This part closes the drive end of a servo motor, carries its main bearing and bolts it to the machine. Heights count from the mounting face, minus toward the motor.

- Machine: 180 mm square face, pilot bore 114.3, four M12 on a 200 circle.
- Shaft seal: 68 outside, 8 wide, front at +0.5.
- Bearing: 50 x 90 x 20, front at −12, clamped from behind by a plate with four M4 on a 101 circle. The shaft's circlip, 64.5 across when spread, goes in from the front before the seal.
- Motor frame: face at −18, bore 161 and 12 deep, four M8 threads on a 180 circle at 60°, 150°, 240° and 330°; 8 mm dowel at (−45, 81). Joint sealed by a 155 x 2 O-ring.
- Brake: face at −40, pilot 117.9, three M6 threads on a 130 circle at 30°, 150° and 270°. Its screws enter from the mounting face. Their holes lead inside, so each head sits on a bonded sealing washer, 10 across and 1 thick.
- Loads: 2.0 kN across the bearing, 690 N thrust, 54 N m.
- Coolant outside, about 90 °C inside; 3,000 a year.

The bearing seat must stay tight when hot. Aluminium would open a 90 mm seat by about 0.06 mm, so the bracket is iron. Sand casting suits 3,000 a year with cheap patterns, and the fits are turned.

The flange is 18 mm thick. A 114.29 mm pilot stands 3.2 mm proud, and a 160.99 mm spigot, 10 mm long, centres the frame. Its groove is 157.9 mm in diameter, which squeezes the O-ring by about a fifth. The bearing seat is 19.8 mm deep, so the outer ring stands 0.2 mm out and the plate really clamps it.

Three rear pockets take out iron between the bearing hub and the spigot. They leave 8 mm behind the mounting face, and bosses for the brake's screws that are 22 mm wide at the root. Walls have 1.2° of draft. Frame and brake screws sit in counterbores 9 and 8 mm deep, so that their heads stay clear of the machine's face.

The model, in FreeCAD:

```python
"""Front bracket."""

from math import cos, radians, sin, sqrt, tan

import FreeCAD as App
import Part
from FreeCAD import Vector

LEAD_IN = 0.5
SPIGOT_PLAY = 0.01
CLEARANCE = {2: 2.4, 3: 3.4, 4: 4.5, 6: 6.6, 8: 9}  # ISO 273, medium
PITCH = {2: 0.4, 3: 0.5, 4: 0.7, 6: 1, 8: 1.25}
TAP_DRILL = {2: 1.6, 3: 2.5, 4: 3.3, 6: 5, 8: 6.8}
FLANGE, FLANGE_T, FLANGE_R = 180, 18, 28
PILOT_D, PILOT_H, RECESS_D, RECESS_Z, RECESS_R = 114.29, 3.2, 100, -1, 1
SEAL_BOSS_D, SEAL_BOSS_Z = 73, 0.5
MOUNT_PCD, MOUNT_D = 200, 13.5
TIE_PCD, TIE_ANGLES, TIE_BORE_D, TIE_BORE_DEPTH = 180, (60, 150, 240, 330), 14, 9
BRAKE_PCD, BRAKE_ANGLES, BRAKE_BORE_D, BRAKE_BORE_DEPTH = 130, (30, 150, 270), 11, 8
SAND_DRAFT = 1.2
SEAL_D, SEAL_W, SEAL_STOP_D = 68, 8, 66  # the spread circlip needs 64.5 to pass
FRONT_BEARING = (50, 90, 20)  # 6210: bore, outside, width; it lasts 30,000 h at the permitted shaft loads
FRONT_BEARING_X, BEARING_STOP_D, BEARING_RELIEF = -12, 83, 2
BEARING_NIP = 0.2  # the outer ring stands out of its seat, so that the retainer clamps it
JOURNAL_X = FRONT_BEARING_X - FRONT_BEARING[2]
FRONT_HUB_X = JOURNAL_X + BEARING_NIP
SPIGOT_D = 161
SPIGOT_L = 10
CORD_GROOVE_D = 157.9
CORD_GROOVE_W = 2.7
CORD_AT = 5
POCKET_D, POCKET_FLOOR, POCKET_R, BOSS_W, BOSS_D = (112, 146), -8, 6, 22, 145
BRAKE_SEAT_X = -40
BRAKE_PILOT_D = 118
RETAINER_PCD = 101
RETAINER_TAP = 10
DOWEL_AT = (-45, 81)
DOWEL_OUT = 4
DOWEL_HOLE = 8.2


def polar(r, angle):
    return r * cos(radians(angle)), r * sin(radians(angle))


def on_circle(pcd, angles):
    return [polar(pcd / 2, angle) for angle in angles]


def spaced(count, first=0):
    return [first + 360 * k / count for k in range(count)]


def turned(outline):
    """A turned piece about the z axis; outline is (diameter, z)."""
    points = [Vector(d / 2, 0, z) for d, z in outline]
    face = Part.Face(Part.makePolygon(points + points[:1]))
    return face.revolve(Vector(0, 0, 0), Vector(0, 0, 1), 360)


def tapped_hole(size, depth):
    """A blind tapped hole that runs down from z = 0: the thread, two pitches for the tap's lead, the drill's point."""
    bottom = depth + 2 * PITCH[size]
    return turned([(0, 0), (size, 0), (size, -depth), (TAP_DRILL[size], -depth), (TAP_DRILL[size], -bottom),
                   (0, -bottom - TAP_DRILL[size] / 2 / tan(radians(70)))])


def drilled_hole(d, depth):
    """A blind hole that runs down from z = 0 and ends in the drill's point."""
    return turned([(0, 0), (d, 0), (d, -depth), (0, -depth - d / 2 / tan(radians(59)))])


def through_hole(x, y, d):
    """A hole from z = 0 through the whole bracket."""
    return Part.makeCylinder(d / 2, 1 - BRAKE_SEAT_X, Vector(x, y, 0), Vector(0, 0, -1))


def counterbore(x, y, d, depth):
    return Part.makeCylinder(d / 2, depth, Vector(x, y, 0), Vector(0, 0, -1))


def round_root(solid, z, r):
    """Rounds the edges that lie at height z."""
    edges = [e for e in solid.Edges if abs(e.BoundBox.ZMin - z) < 0.01 and abs(e.BoundBox.ZMax - z) < 0.01]
    return solid.makeFillet(r, edges)


def from_behind(hole, points, z):
    turn = App.Rotation(Vector(1, 0, 0), 180)
    return [hole.transformed(App.Placement(Vector(x, y, z), turn).toMatrix()) for x, y in points]


def cord_groove(z):
    """The O-ring's groove in a spigot, from its rear flank forward."""
    d = SPIGOT_D - SPIGOT_PLAY
    return [(d, z - CORD_GROOVE_W / 2), (CORD_GROOVE_D, z - CORD_GROOVE_W / 2), (CORD_GROOVE_D, z + CORD_GROOVE_W / 2), (d, z + CORD_GROOVE_W / 2)]


def flange_outline(z, inset):
    """The flange's rounded square at height z."""
    half, r = FLANGE / 2 - inset, FLANGE_R - inset
    s = half - r
    m = s + r * cos(radians(45))
    edges = []
    for angle in spaced(4):
        turn = App.Rotation(Vector(0, 0, 1), angle)
        a, b, mid, end = [turn.multVec(Vector(x, y, z)) for x, y in ((half, -s), (half, s), (m, m), (s, half))]
        edges += [Part.LineSegment(a, b).toShape(), Part.Arc(b, mid, end).toShape()]
    return Part.Wire(edges)


def pocket_outline(z, out):
    """The outline, at height z and grown by out, of the pocket between the first two brake bosses."""
    along = Vector(*polar(1, BRAKE_ANGLES[0]), 0)
    across = Vector(-along.y, along.x, 0)
    r_in, r_out = POCKET_D[0] / 2, POCKET_D[1] / 2
    side = BOSS_W / 2 + POCKET_R
    # centres of the corner rounds
    outer = along * sqrt((r_out - POCKET_R) ** 2 - side ** 2) + across * side
    inner = along * sqrt((r_in + POCKET_R) ** 2 - side ** 2) + across * side
    n_outer, n_inner = Vector(outer).normalize(), Vector(inner).normalize()
    r = POCKET_R + out
    right = [outer + n_outer * r,
             outer + (n_outer - across).normalize() * r,
             outer - across * r,
             inner - across * r,
             inner - (n_inner + across).normalize() * r,
             inner - n_inner * r]
    right = [Vector(p.x, p.y, z) for p in right]
    left = [Vector(-p.x, p.y, z) for p in right]
    return Part.Wire([
        Part.Arc(left[0], Vector(0, r_out + out, z), right[0]).toShape(),
        Part.Arc(right[0], right[1], right[2]).toShape(),
        Part.LineSegment(right[2], right[3]).toShape(),
        Part.Arc(right[3], right[4], right[5]).toShape(),
        Part.Arc(right[5], Vector(0, r_in - out, z), left[5]).toShape(),
        Part.Arc(left[5], left[4], left[3]).toShape(),
        Part.LineSegment(left[3], left[2]).toShape(),
        Part.Arc(left[2], left[1], left[0]).toShape(),
    ])


def front_bracket_pockets():
    """The three cast pockets between the hub, the spigot and the brake's bosses."""
    end = BRAKE_SEAT_X - FLANGE_T / 2
    out = (POCKET_FLOOR - end) * tan(radians(SAND_DRAFT))
    pocket = Part.makeLoft([pocket_outline(POCKET_FLOOR, 0), pocket_outline(end, out)], True, True)
    pocket = round_root(pocket, POCKET_FLOOR, POCKET_R / 2)
    return [pocket.rotated(Vector(0, 0, 0), Vector(0, 0, 1), angle) for angle in spaced(len(BRAKE_ANGLES))]


def front_bracket_bore():
    """The stepped bore, from the recess to the brake's pilot."""
    c, seat, seal_floor = LEAD_IN, FRONT_BEARING[1], SEAL_BOSS_Z - SEAL_W
    return [(RECESS_D + 2 * c, PILOT_H), (RECESS_D, PILOT_H - c), (RECESS_D, SEAL_BOSS_Z), (SEAL_D + 2 * c, SEAL_BOSS_Z), (SEAL_D, SEAL_BOSS_Z - c),
            (SEAL_D, seal_floor), (SEAL_STOP_D, seal_floor), (SEAL_STOP_D, FRONT_BEARING_X + BEARING_RELIEF),
            (BEARING_STOP_D, FRONT_BEARING_X + BEARING_RELIEF), (BEARING_STOP_D, FRONT_BEARING_X), (seat, FRONT_BEARING_X),
            (seat, FRONT_HUB_X + c), (seat + 2 * c, FRONT_HUB_X), (BRAKE_PILOT_D, FRONT_HUB_X),
            (BRAKE_PILOT_D, BRAKE_SEAT_X + c), (BRAKE_PILOT_D + 2 * c, BRAKE_SEAT_X)]


def front_bracket_recess():
    """The sunken ring between the pilot's rim and the seal's boss."""
    ring = turned([(SEAL_BOSS_D, RECESS_Z), (RECESS_D, RECESS_Z), (RECESS_D, SEAL_BOSS_Z), (SEAL_BOSS_D, SEAL_BOSS_Z)])
    return round_root(ring, RECESS_Z, RECESS_R)


c, spigot, spigot_end = LEAD_IN, SPIGOT_D - SPIGOT_PLAY, -FLANGE_T - SPIGOT_L

flange = Part.makeLoft([flange_outline(0, 0), flange_outline(-FLANGE_T, FLANGE_T * tan(radians(SAND_DRAFT)))], True, True)
hub = turned([(0, BRAKE_SEAT_X), (BOSS_D, BRAKE_SEAT_X), (BOSS_D, spigot_end), (spigot - 2 * c, spigot_end), (spigot, spigot_end + 2 * c),
              *cord_groove(-FLANGE_T - CORD_AT), (spigot, -FLANGE_T), (PILOT_D, -FLANGE_T),
              (PILOT_D, PILOT_H - c), (PILOT_D - 2 * c, PILOT_H), (0, PILOT_H)])
bracket = flange.fuse(hub).removeSplitter()
bracket = bracket.cut(turned([(0, PILOT_H), *front_bracket_bore(), (0, BRAKE_SEAT_X)]))
bracket = bracket.cut(front_bracket_recess()).removeSplitter()
for pocket in front_bracket_pockets():
    bracket = bracket.cut(pocket)

holes = [through_hole(x, y, MOUNT_D) for x, y in on_circle(MOUNT_PCD, spaced(4, 45))]
for x, y in on_circle(TIE_PCD, TIE_ANGLES):
    holes.append(through_hole(x, y, CLEARANCE[8]).fuse(counterbore(x, y, TIE_BORE_D, TIE_BORE_DEPTH)))
for x, y in on_circle(BRAKE_PCD, BRAKE_ANGLES):
    holes.append(through_hole(x, y, CLEARANCE[6]).fuse(counterbore(x, y, BRAKE_BORE_D, BRAKE_BORE_DEPTH)))
holes += from_behind(tapped_hole(4, RETAINER_TAP), on_circle(RETAINER_PCD, spaced(4, 45)), FRONT_HUB_X)
holes += from_behind(drilled_hole(DOWEL_HOLE, DOWEL_OUT + 1), [DOWEL_AT], -FLANGE_T)
for hole in holes:
    bracket = bracket.cut(hole)

result = bracket.removeSplitter()
Part.show(result)
```
